A servo in a drone's wing moves the aileron through a pushrod, and this lever turns the rod's pull into rotation. The servo's arm is 28 mm long, and the aileron must turn by the same angle as the servo, 25° each way. The rod runs fore and aft below the wing, with a ball link that takes an M3 screw from one side. The aileron turns on a 3 mm wire; it is hollow, 70 mm deep behind the wire and 21 mm thick at it, and at rest its middle plane falls 5.7° toward the rear from the wing's chord line, and the rod falls 1.4°. The lever enters through a slot 6 mm wide, shared with a 2 mm hinge bracket, beside a plywood rib. The stalled servo gives 3 N m. 200 are needed a year, for use in rain.

For equal angles the lever must be as long as the servo's arm, so the ball link sits 28 mm below the wire. The stalled servo then pulls with 3 / 0.028 = 107 N.

I laser-cut an L-shaped lever from 3 mm 6061 aluminium, which fits beside the hinge bracket in the 6 mm slot. The arm is 8 mm wide. At the wire, where a 3.2 mm hole weakens it, 3 N m makes about 100 MPa, well below the alloy's yield. The link's hole is tapped M3, so no nut is needed on the side that faces the bracket.

The other leg is a foot, 34 mm long and 8 mm wide, glued flat to the rib inside the aileron. Its glue sees about 2 MPa. The foot is turned by the aileron's 5.7° slope, so at rest it follows the middle of the aileron while the arm stands square to the wing's chord line, 1.4° off square to the rod. The servo's arm stands parallel to it, so the angles stay equal.

The part in CadQuery (millimetres):

```python
"""Wing horn. As long as the servo's arm, so that the surface turns as the servo does."""

import math
import cadquery as cq

BOND = 0.1
WIRE_D = 3
HORN_T = 3
HORN_WIDTH = 8
AILERON = (70, 10.6, 446, (-360, 0, 360))
AILERON_Z = 7
WING_SERVO = (40, 20, 27, 10, 48, (-5, 5), 28, 2)  # standard size
TAIL_SERVO = (35.5, 15, 22, 8, 43, (0,), 23, 0)
HORN_FOOT = {WING_SERVO: 34, TAIL_SERVO: 22}  # bonded length
AILERON_DROOP = math.atan2(AILERON_Z, AILERON[0])


def sheet(thickness):
    """Flat pieces lie about their middle plane."""
    return cq.Workplane("XY").workplane(offset=-thickness / 2)


servo = WING_SERVO

arm = servo[6]
foot = HORN_FOOT[servo]
r = HORN_WIDTH / 2
droop = AILERON_DROOP * (servo == WING_SERVO)
c, s = math.cos(droop), math.sin(droop)

horn = (
    sheet(HORN_T)
    .moveTo(-r, -arm)
    .lineTo(-r, 0)
    .tangentArcPoint((r * s, r * c), relative=False)
    # the foot droops with the aileron
    .lineTo(foot * c + r * s, -foot * s + r * c)
    .lineTo(foot * c - r * s, -foot * s - r * c)
    .lineTo(r, -r * (1 + s) / c)
    .lineTo(r, -arm)
    .threePointArc((0, -arm - r), (-r, -arm))
    .close()
    .moveTo(0, 0)
    .circle(WIRE_D / 2 + BOND)
    .moveTo(0, -arm)
    .circle(1.5)  # M3
    .extrude(HORN_T)
)

result = horn
```
